The load platform of a lifting factory vehicle turns on a ring gear and carries 600 kg, which a floor step can double.

From the centre: the gear below is 244 mm outside. It has a raised pilot, 169.6 mm across and 3 mm high, and twelve M8 threads on a 196 mm circle, the first at 15°. Sheet guards stand 3 mm below the gear's top face, across the vehicle, 189 mm before and behind the centre.

On top, a cabinet frame stands on four M8 bolts, at 500 x 350 mm, through feet 8 mm thick. The cabinet's foot is 850 x 600 mm, with ends of 520 mm radius and 25 mm corners, and its edge should be flush with ours. Without a cabinet, racks rest straight on the platform, so nothing may stick up. There is room for 10 mm of thickness. Hands touch the rim. 200 a year.

A flat plate does the whole job, so it is laser cut from 8 mm S355, then drilled, tapped and chamfered.

With the cabinet on, each end carries half the load, 2.94 kN, at 250 mm from the centre. The gear's screws hold at 98 mm, so the bending is 2.94 x 152 = 447 Nm. Over the 600 mm width that gives 447,000 / 6,400 = 70 MPa, and 140 MPa over a step, against a yield of 355 MPa. The rest is reserve for the screw holes and for the bending that gathers near the gear. Racks should bear no farther out than the cabinet does.

Eight millimetres also gives the cabinet's M8 threads one full diameter, without nuts beneath. The gear's twelve screws are countersunk, so the top stays flat for racks.

A 170 mm hole drops over the gear's pilot and centres the plate. From the gear out to the cabinet's bolts the plate is closed, so no edge sweeps across the guards. The rim follows the cabinet's outline, with 0.4 mm chamfers for the hands.

CAD program (CadQuery, mm):

```python
"""Deck."""

import math
import cadquery as cq

CLEAR = {3: 3.4, 4: 4.5, 5: 5.5, 6: 6.6, 8: 9, 10: 11}  # clearance holes
EDGE_BREAK = 0.4  # on cut edges that a hand meets
SINK_M8 = 18
DECK_L = 850
DECK_W = 600
DECK_R = 520
DECK_T = 8
CAB_CORNER = 25
CAB_MOUNT = (500, 350)
SLEW_N = 12
GEAR_PILOT = (170, 3)
DECK_PCD = 196


def barrel(length, width, end_r):
    """Straight sides between two arcs."""
    x = length / 2 - end_r + math.sqrt(end_r**2 - width**2 / 4)
    return (
        cq.Workplane("XY")
        .moveTo(x, -width / 2)
        .threePointArc((length / 2, 0), (x, width / 2))
        .lineTo(-x, width / 2)
        .threePointArc((-length / 2, 0), (-x, -width / 2))
        .close()
    )


result = (
    barrel(DECK_L, DECK_W, DECK_R)
    .extrude(DECK_T)
    .edges("|Z")
    .fillet(CAB_CORNER)
    .faces("|Z")
    .edges()
    .chamfer(EDGE_BREAK)
    .faces(">Z")
    .workplane(origin=(0, 0, DECK_T))
    .hole(GEAR_PILOT[0])
    .polarArray(DECK_PCD / 2, 15, 360, SLEW_N)
    .cskHole(CLEAR[8], SINK_M8, 90)
    .rarray(*CAB_MOUNT, 2, 2)
    .hole(8)  # M8 thread
)
```
